Design the fixed post that a gripper finger's holder swings on. Measure from the pivot axis.

The pivot pin has a 4.45 mm journal. It turns 39 degrees per pick, for a million picks, greased. The holder's two side plates stand 15 mm apart, one on each side of the post. The underside of a 4 mm base plate lies 24 mm above the axis. It has a 4.5 mm hole for an M4 × 12 screw straight above the pivot, and blind holes of 2.6 mm, 2.3 mm deep, at 4.8 mm to each side along the axis.

A 4.5 mm sleeve swings with the holder. Its centre is 6.1 mm from the axis, on the outer side, and sweeps from 11 degrees below level to 28 above. The pin loads the post with up to 150 N. The place is damp at times. We build 2,000 a year.

The sleeve decides the outline. Its near side passes 3.85 mm from the axis, so a plain post 8 mm wide would be hit. I round the nose to 3.5 mm, which leaves 0.35 mm, and cut a 2.8 mm radius relief above it that frees the sleeve up to 32 degrees above level.

The post is milled from 6061 and anodised. Profile and bore are cut lying on its side, so they share one setup. The width along the axis is 14.8 mm, which leaves 0.1 mm to each side plate. The 4.5 mm bore is reamed, and the pressure on it is 150 / (4.45 × 14.2) = 2.4 MPa, low enough to run without a bush.

In the top, an M4 thread 10 mm deep takes the 8 mm of screw that comes through the plate. Two drilled 2.5 mm holes, 4 mm deep, take 6 mm spring pins. These stand out 2 mm and square the post to the base plate.

The part in CadQuery (millimetres):

```python
"""Post. The pivot axis is Z, with the origin at the middle of the post's width; Y points up to the base plate and X to the outer side."""

from math import acos, atan2, cos, degrees, hypot, radians, sin, sqrt, tan
import cadquery as cq

LEAD_IN = 0.3
M4 = 4
M4_CORE = 3.3
END_PLAY = 0.1  # each side of the post, set by the shoulders of its pin
DRILL_POINT = 118
PIVOT_DROP = 24
LEAN = 18  # of each finger toward the middle
HOLDER_GAP = 15  # between the side plates
PIN_JOURNAL_D = 4.5
OUTER_BOLT = (6, 1.1)
POST_W = 8
POST_D = HOLDER_GAP - 2 * END_PLAY
NOSE_R, RELIEF_R = 3.5, 2.8  # round the pivot, and the relief for the outer bolt's sleeve
SWING_CLEAR = 40  # degrees of opening from the lean: the sleeve is free so far, 4 past the end of its swing; at the lean the relief's lip stands 0.9 mm above the side plates
POST_THREAD, POST_DRILL = 10, 12.5
DOWEL_D = 2.5
DOWEL_Y = 4.8
DOWEL_DEPTH = 4
SPACER_D = 4.5


def post_outline():
    """The post seen along its pin, with the pivot at the origin and the relief for the outer bolt's sleeve on the outer side."""
    arm, reach, slack = hypot(*OUTER_BOLT), NOSE_R + RELIEF_R, RELIEF_R - SPACER_D / 2
    sleeve_angle = degrees(atan2(OUTER_BOLT[1], OUTER_BOLT[0])) - LEAN + SWING_CLEAR
    relief_angle = radians(sleeve_angle) - acos((arm**2 + reach**2 - slack**2) / (2 * arm * reach))
    relief_x, relief_y = reach * cos(relief_angle), reach * sin(relief_angle)
    waist = (NOSE_R * cos(relief_angle), NOSE_R * sin(relief_angle))
    half = POST_W / 2
    lip = (half, relief_y + sqrt(RELIEF_R**2 - (relief_x - half) ** 2))
    return (
        cq.Workplane("XY")
        .moveTo(*lip)
        .lineTo(half, PIVOT_DROP)
        .lineTo(-half, PIVOT_DROP)
        .lineTo(-half, 0)
        .tangentArcPoint((NOSE_R - half, -NOSE_R), relative=False)
        .lineTo(0, -NOSE_R)
        .tangentArcPoint(waist, relative=False)
        .tangentArcPoint(lip, relative=False)
        .close()
    )


def threaded_hole():
    """The M4 thread in the top of the post, with its core hole and the drill's point, as a body to subtract."""
    r = M4_CORE / 2
    return (
        cq.Workplane("XY", origin=(0, PIVOT_DROP, 0))
        .polyline([
            (0, 0),
            (M4 / 2, 0),
            (M4 / 2, -POST_THREAD),
            (r, -POST_THREAD),
            (r, -POST_DRILL),
            (0, -POST_DRILL - r / tan(radians(DRILL_POINT / 2))),
        ])
        .close()
        .revolve(360, (0, 0, 0), (0, 1, 0))
    )


post = post_outline().extrude(POST_D / 2, both=True)
post = post.faces(">Z").workplane(origin=(0, 0, 0)).hole(PIN_JOURNAL_D)
post = post.edges("%CIRCLE").edges(cq.selectors.RadiusNthSelector(0)).chamfer(LEAD_IN)
post = post.cut(threaded_hole())
post = (
    post.copyWorkplane(cq.Workplane("ZX", origin=(0, PIVOT_DROP, 0)))
    .pushPoints([(DOWEL_Y, 0), (-DOWEL_Y, 0)])
    .cskHole(DOWEL_D, DOWEL_D + 2 * LEAD_IN, 90, DOWEL_DEPTH)
)

result = post
```
